An indoor robot rests its tail on a small swivel castor, which is much lower than the chassis plate. This part bridges the step. Datum: x aft from the body's centre, y across, z up from the floor.
- Chassis plate: 3 mm thick, underside at z 77. M4 screws come down through it at x 70 and 84, y ±14.
- Castor: top face at z 46, plate 33 × 40 mm centred on x 133. M4 screws come up through it, 23 × 30 mm apart.
- There is no room for a spanner behind either set of screws.
- The castor may carry its full rating of 196 N. Its wheel trails 12 mm to any side.
- Covers leave 52 mm of width; aft of x 105 they leave height up to z 62.
- 40 are needed each year.

The load path has to drop 31 mm on its way aft, so I bend a strip into a Z. It is laser-cut S235, 4 mm thick, with two bends and zinc plating. A welded block would add a process for nothing.

The hardest case has the wheel trailing aft, at x = 145, which is 61 mm behind the rear screw row. Without counting the chassis plate's support, the moment there is 196 x 61 = 12 N m. The strip is 44 mm wide, less two 4 mm holes, so the stress is about 125 MPa against a yield of 235. A 3 mm strip would see 221 MPa, with hardly any margin for a bump.

The 44 mm width covers the castor's 40 mm plate and leaves 4 mm to the covers on each side. The web stands at x = 101, so the lower flange is flat over the whole castor plate.

All eight holes are tapped M4 in the 4 mm sheet, since no nut could be held behind them.

The model, in CadQuery:

```python
"""Castor bracket."""

import cadquery as cq

CASTOR_X = 133
CASTOR_H = 46
CASTOR_PITCH = (23, 30)
BASE_Z = 77
ARM_T, ARM_W, ARM_START, ARM_WEB_X, ARM_END, ARM_SCREW_X, ARM_SCREW_Y = 4, 44, 62, 101, 151, (70, 84), 14  # castor bracket
SIDES = (-1, 1)  # left, right

ARM_SCREWS = [(x, side * ARM_SCREW_Y) for x in ARM_SCREW_X for side in SIDES]

web_back, web_front = ARM_WEB_X - ARM_T / 2, ARM_WEB_X + ARM_T / 2
high, low = BASE_Z - ARM_T, CASTOR_H + ARM_T  # inner faces of the two flanges

bracket = (
    cq.Workplane("XZ")
    .polyline([
        (ARM_START, BASE_Z),
        (web_front, BASE_Z),
        (web_front, low),
        (ARM_END, low),
        (ARM_END, CASTOR_H),
        (web_back, CASTOR_H),
        (web_back, high),
        (ARM_START, high),
    ])
    .close()
    .extrude(ARM_W / 2, both=True)
)

# Inside radius of one thickness at each bend
inside = cq.NearestToPointSelector((web_back, 0, high)) + cq.NearestToPointSelector((web_front, 0, low))
outside = cq.NearestToPointSelector((web_front, 0, BASE_Z)) + cq.NearestToPointSelector((web_back, 0, CASTOR_H))
bracket = bracket.edges("|Y").edges(inside).fillet(ARM_T)
bracket = bracket.edges("|Y").edges(outside).fillet(2 * ARM_T)

# Screw holes
bracket = (
    bracket
    .copyWorkplane(cq.Workplane("XY", origin=(0, 0, BASE_Z)))
    .pushPoints(ARM_SCREWS)
    .hole(4)
    .copyWorkplane(cq.Workplane("XY", origin=(CASTOR_X, 0, CASTOR_H + ARM_T)))
    .rarray(*CASTOR_PITCH, 2, 2)
    .hole(4)
)

result = bracket
```
